This piece centres a 4,500 rpm centrifuge rotor on its motor shaft, and is taken off and refitted for years. 500 a year.

Heights are from the wide end of the shaft's cone.
- Shaft: cone 22 mm at height 0, taper 1 in 3 on diameter, 20.5 mm long, with an M8 stud above.
- Rotor: steel, its flat underside at 9 mm, with a 28 H7 bore 13.5 mm deep, its mouth chamfered 0.8 mm. The bore may open by 0.018 mm at top speed, and the rotor must stay centred. Four M4 threads lie on a 39 mm circle.
- A sensor ring, 4 mm thick with a 28 mm bore chamfered 0.5 mm at the top, sits below on the same four screws, its face at height 0.
- A nut clamps the rotor down with up to 5.8 kN.
- Nothing may reach below height 0.
- Cleaned with detergent and ethanol, often left bare and dry.

The cone must stay true and free of rust without a coating, so I use 17-4PH bar sold aged to 33 HRC. It needs no heat treatment after turning. The spigot is turned first and held in a collet while the cone is bored, 0.2 mm small. Pressing the hub into the rotor then closes the cone within the spigot by about half the fit's tightness, 0.01 to 0.03 mm across, but hardly at the nose. So the cone is bored to size only after that, with the rotor set to run true.

The spigot is 28.05 mm, t7. In an H7 bore it is 0.020 to 0.062 mm tight, so even the loosest pair still grips when the bore opens by 0.018. It is 13 mm long in a 13.5 mm bore, so the flange seats first. That flange is 58 mm across and 5 mm thick, which leaves the ring its 4 mm. A 27.9 mm nose below centres the ring.

The cone runs right through, to 22 mm height. The shaft's cone ends 1.5 mm lower, so only the flanks touch.

The model, in FreeCAD:

```python
"""Hub. Its flange's upper face is at z = 0, which is 9 mm above the wide end of the shaft's cone."""

import math

import FreeCAD as App
import Part
from FreeCAD import Vector

PLACES = 4
BREAK = 0.5
CLEARANCE = {2.5: 2.7, 4: 4.3, 8: 8.5}
LEAD_IN = 1.5
HUB_D, HUB_T = 58, 5
SPIGOT_D = 28
SPIGOT_L = 13
HUB_PRESS = 0.05
CONE_D, CONE_TAPER = 22, 1 / 3  # the motor shaft's cone, off which the nut jacks the rotor
RING_T = 4
RING_PLAY = 0.1
HUB_SCREW = 4
TRACK_R = 19.5
HUB_SCREWS = [App.Rotation(Vector(0, 0, 1), i * 360 / PLACES).multVec(Vector(TRACK_R, 0, 0))
              for i in range(PLACES)]


def rounded(corners):
    """A face in the XZ plane with the corners (x, z) or (x, z, radius)."""
    points = [Vector(corner[0], 0, corner[1]) for corner in corners]
    turns = []
    for i, corner in enumerate(corners):
        point = start = end = points[i]
        arcs = []
        if len(corner) == 3:
            radius = corner[2]
            back = (points[i - 1] - point).normalize()
            ahead = (points[(i + 1) % len(points)] - point).normalize()
            half = back.getAngle(ahead) / 2
            start = point + back * (radius / math.tan(half))
            end = point + ahead * (radius / math.tan(half))
            middle = point + (back + ahead).normalize() * (radius / math.sin(half) - radius)
            arcs = [Part.Arc(start, middle, end).toShape()]
        turns.append((start, end, arcs))
    edges = []
    for i, (start, end, arcs) in enumerate(turns):
        edges.append(Part.LineSegment(turns[i - 1][1], start).toShape())
        edges += arcs
    return Part.Face(Part.Wire(edges))


NOSE_Z = -HUB_T - RING_T
CONE_TOP_D = CONE_D - CONE_TAPER * (SPIGOT_L - NOSE_Z)
HUB_UPPER = [(SPIGOT_D / 2 - BREAK, SPIGOT_L), ((SPIGOT_D + HUB_PRESS) / 2, SPIGOT_L - LEAD_IN),
             ((SPIGOT_D + HUB_PRESS) / 2, 0, BREAK), (HUB_D / 2 - BREAK, 0), (HUB_D / 2, -BREAK)]
HUB_LOWER = [((SPIGOT_D - RING_PLAY) / 2 - BREAK, NOSE_Z), ((SPIGOT_D - RING_PLAY) / 2, NOSE_Z + BREAK),
             ((SPIGOT_D - RING_PLAY) / 2, -HUB_T, BREAK), (HUB_D / 2 - BREAK, -HUB_T), (HUB_D / 2, BREAK - HUB_T)]
HUB_CONE = [(CONE_D / 2 + BREAK, NOSE_Z), ((CONE_D - CONE_TAPER * BREAK) / 2, NOSE_Z + BREAK), (CONE_TOP_D / 2, SPIGOT_L)]

hub = rounded(HUB_UPPER + HUB_LOWER[::-1] + HUB_CONE).revolve(Vector(0, 0, 0), Vector(0, 0, 1), 360)
for place in HUB_SCREWS:
    hub = hub.cut(Part.makeCylinder(CLEARANCE[HUB_SCREW] / 2, SPIGOT_L - NOSE_Z, place + Vector(0, 0, NOSE_Z)))

result = hub
Part.show(result)
```
